Please design the conductor that joins three earth terminals on the left of a switch housing to the cubicle's earth, and also earths the drive at the front.

Datum is the middle terminal's outer face. The terminals are M12 studs with 31.75 mm faces, in one upright plane and in line at 210 mm pitch. The drive's steel mounting plate is painted black, carries the drive on four shouldered steel studs and has its front face 351.4 mm ahead of the datum. The plate's edge is 8 mm inboard of the terminal faces, and its M8 fixing is 33 mm inboard, at stud height.

At the rear the cubicle offers a 30 mm wide bar end with two M10 bolts 30 mm apart. The housing's ledge ends 348 mm behind the datum and runs 21 mm above the stud line; the lap must be clear behind it.

Fault current is 20 kA for 3 s. Indoors, −25 to 40 °C; 1,500 a year.

One strip of copper does both jobs: it collects the three terminals and turns in at the front to earth the drive. It is laser-cut from 6.35 mm sheet, bent once and tinned for its bolted joints.

The 30 mm width matches the cubicle's bar and stays 6 mm below the ledge. The section is 30 x 6.35 = 190 mm², so 20 kA makes 105 A/mm² for 3 s; the heating has to be type-tested. Beside the 13 mm stud holes only 108 mm² is left, but there the bar is clamped to the terminals' copper faces, which share the current.

The rear end reaches 410 mm behind the middle stud. Its 11 mm holes are at 365 and 395 mm, so a 60 mm lap clears the ledge.

The bend has an 8 mm inside radius, so the tab becomes flat just at the mounting plate's edge. A larger radius would foul that edge. The plate is painted, so its face must be bared where the tab lies, 30 x 40 mm, before the bar is bolted on, and under the shoulders of the drive's four studs before they are screwed in; paint left at either place can keep the drive from being earthed.

The part in CadQuery (millimetres):

```python
"""Earth bar.

The origin is on the bar's outer face at the middle stud, 6.35 mm outboard
of the datum. Y points to the rear, Z inboard and X down.
"""

import cadquery as cq

POLE_PITCH = 210
POLES = (-POLE_PITCH, 0, POLE_PITCH)
PLATE = 3.42
HEAVY = 6.35
CLEAR = {4: 4.1, 5: 5.5, 6: 6.4, 8: 9, 10: 11, 12: 13}
WALL = 11
TUB_X = 133
NOSE_Y = 348
ROOM_X = TUB_X - WALL
EARTH_Z = 7
EARTH_L = 42
COPPER_R = 8
BAR_W, BAR_END, BAR_HOLES = 30, 410, (15, 45)  # bar end 30, clear of the housing
BLACK_Y = -NOSE_Y
BLACK_BOLTS = [(131, EARTH_Z), (-131, EARTH_Z)]

BAR_BEND = BLACK_Y - PLATE + COPPER_R
BAR_BOLT = ROOM_X + EARTH_L + HEAVY + BLACK_BOLTS[1][0]
BAR_TAB = BAR_BOLT + 15

outer = COPPER_R + HEAVY
bar = (
    cq.Workplane("YZ")
    .moveTo(BAR_END, 0)
    .lineTo(BAR_BEND, 0)
    .tangentArcPoint((-outer, outer))
    .lineTo(BAR_BEND - outer, BAR_TAB)
    .lineTo(BAR_BEND - COPPER_R, BAR_TAB)
    .lineTo(BAR_BEND - COPPER_R, outer)
    .tangentArcPoint((COPPER_R, -COPPER_R))
    .lineTo(BAR_END, HEAVY)
    .close()
    .extrude(BAR_W / 2, both=True)
    .edges("|Z and >Y")
    .fillet(2)
    .edges("|Y and >Z")
    .fillet(2)
)

pole_holes = (
    cq.Workplane("XY")
    .pushPoints([(0, y) for y in POLES])
    .circle(CLEAR[12] / 2)
    .extrude(HEAVY)
)
end_holes = (
    cq.Workplane("XY")
    .pushPoints([(0, BAR_END - y) for y in BAR_HOLES])
    .circle(CLEAR[10] / 2)
    .extrude(HEAVY)
)
# bonds the drive
tab_hole = (
    cq.Workplane("XZ", origin=(0, BAR_BEND - COPPER_R, 0))
    .center(0, BAR_BOLT)
    .circle(CLEAR[8] / 2)
    .extrude(HEAVY)
)

result = bar.cut(pole_holes).cut(end_holes).cut(tab_hole)
```
